Two sealed batteries, 11 kg each, stand side by side in a cart's pull-out drawer and must not creep upward or rattle on sills. The drawer is 266 mm wide inside and the pair leaves only 0.2 mm free at each side. From the battery tops as datum, a foam strip takes up 5.6 mm, and the drawer's walls have 6.6 mm holes 27.6 mm up, on the cross centreline. A fuse on one pole comes within 27 mm of that line. The foam presses back with no more than 50 N. One is needed for each cart, 20 a year, and fitters remove it to change batteries.

There is no room beside the batteries, so the ends of the strap turn up, not down. It is a shallow U in 2 mm DC01, cut by laser, folded and painted. It is 266 mm wide to meet the drawer's walls, with ears 35 mm high. A 6.6 mm hole in each ear, 22 mm up, takes a screw through the wall, within easy reach above the batteries.

The strap is 40 mm wide, so its edge stays 7 mm from the fuse. With 50 N from a 180 mm foam strip, the middle sees 25 × (133 − 45) = 2200 N mm on 26.7 mm³, or 82 MPa.

It is a hold-down against rattling only. It would bend if the cart overturned and the batteries hung on it.

The part in build123d (millimetres):

```python
"""Battery clamp. Z = 0 is the strap's underside, 5.6 mm above the battery tops."""

import math
from build123d import *

CLEAR = {3: 3.4, 4: 4.5, 5: 5.5, 6: 6.6, 8: 9, 10: 11, 12: 13.5}
TUBE = 30
FRAME_X = 150
FRAME_IN = FRAME_X - TUBE / 2
TRAY_T = 2
CLAMP_W = 40
CLAMP_H = 35
CLAMP_SCREW = 22
X, Y, Z = Vector(1, 0, 0), Vector(0, 1, 0), Vector(0, 0, 1)


def at(origin, z=Z, x=None):
    """A place, by its origin and the ways that its z and x point."""
    z = Vector(z)
    return Location(Plane(origin, x_dir=Vector(x) if x is not None else X if abs(z.X) < 0.9 else Y, z_dir=z))


def folded(line, t, r, plane=Plane.XZ):
    """The section of sheet t thick, bent at an inside radius r along this middle line."""
    line = [Vector(p) for p in line]
    ways = [(b - a).normalized() for a, b in zip(line, line[1:])]
    pairs = list(zip([ways[0], *ways], [*ways, ways[-1]]))
    shifts = [Z.cross(a + b) * (t / 2 / (1 + a.dot(b))) for a, b in pairs]
    with BuildSketch(plane) as section:
        Polygon(*[p - s for p, s in zip(line, shifts)], *[p + s for p, s in zip(line, shifts)][::-1], align=None)
        for p, shift, (a, b) in list(zip(line, shifts, pairs))[1:-1]:
            inward = shift * math.copysign(1, a.cross(b).Z)
            for corner, radius in ((p + inward, r), (p - inward, r + t)):
                fillet(section.vertices().sort_by_distance(corner)[0], radius)
    return section.sketch


def mirrored(half):
    """A line that is symmetric about x = 0, from its right half."""
    return [(-x, y) for x, y in half[::-1]] + list(half)


mid, half = TRAY_T / 2, FRAME_IN - TRAY_T
with BuildPart() as clamp:
    extrude(folded(mirrored([(half - mid, mid), (half - mid, CLAMP_H)]), TRAY_T, TRAY_T), CLAMP_W / 2, both=True)
    with Locations(at((0, 0, CLAMP_SCREW), X)):
        Hole(CLEAR[6] / 2)

result = clamp.part
```
